Inside a square steel lifting tube (124 mm clear width, 855 mm long) a 25 mm ball screw turns on the tube's axis. A 10 mm cable and an 8 mm air hose share this space and must never touch the screw. Heights count from the tube's foot: cable and hose enter by a slot in one side wall that ends at 150 mm, centred 30 mm off the wall's middle; the screw reaches up to 750 mm; the hose leaves through an adjoining wall at 825 mm. The cable comes with its plug fitted, which needs a 32 mm round passage. The tube's top is still open when this part goes in. 200 a year.

Cable and hose need a smooth wall between them and the screw on their way up, and the plug sets the bore. A plain piece of steel tube does this: 35 mm outside, 32 mm bore, sawn to 590 mm. Steel can be welded straight to the lifting tube's wall, before the top is closed.

It lies against the side wall, in line with the slot, so its centre is 44.5 mm and 30 mm from the screw's axis, or 53.7 mm away. Less both radii, 17.5 and 12.5 mm, that leaves 23.7 mm to the screw.

It starts at 170 mm, 20 mm above the slot, which gives the cable room to turn upward. It ends at 760 mm, 10 mm past the screw's highest point, and leaves 65 mm for the hose to bend toward its outlet.

The cable bends over the lower rim and the hose over the upper one, and the sharp inner edges that a saw leaves can cut into them. So after sawing, both ends are deburred and their inner edges rounded by 0.5 mm, before the piece is welded in.

CAD program (build123d, mm):

```python
"""Cable conduit. Keeps arm cable and air hose off the ball screw.

Z = 0 is its lower end, 170 mm above the lifting tube's foot. CONDUIT_Z counts from the floor, which lies 140 mm below that foot when the tube is down.
"""

from build123d import *

CONDUIT_D = 35
CONDUIT_Z = (310, 900)
RIM_R = 0.5  # on the inner edge of both ends, where cable and hose bend over it


def section(*corners):
    """Half the section of a turned piece, through corners (diameter, z), or (diameter, z, chamfer); a negative chamfer is a radius."""
    with BuildSketch(Plane.XZ) as half:
        with BuildLine():
            Polyline([(c[0] / 2, c[1]) for c in corners], close=True)
        make_face()
        for d, z, size in (c for c in corners if len(c) == 3):
            corner = half.vertices().sort_by_distance((d / 2, z, 0))[0]
            chamfer(corner, size) if size > 0 else fillet(corner, -size)
    return half.sketch


def turn(*corners, mode=Mode.ADD):
    revolve(section(*corners), Axis.Z, mode=mode)


bore = CONDUIT_D - 3
outside = CONDUIT_D
width = CONDUIT_Z[1] - CONDUIT_Z[0]

with BuildPart() as sleeve:
    turn((bore, 0, -RIM_R), (outside, 0), (outside, width), (bore, width, -RIM_R))

result = sleeve.part
```
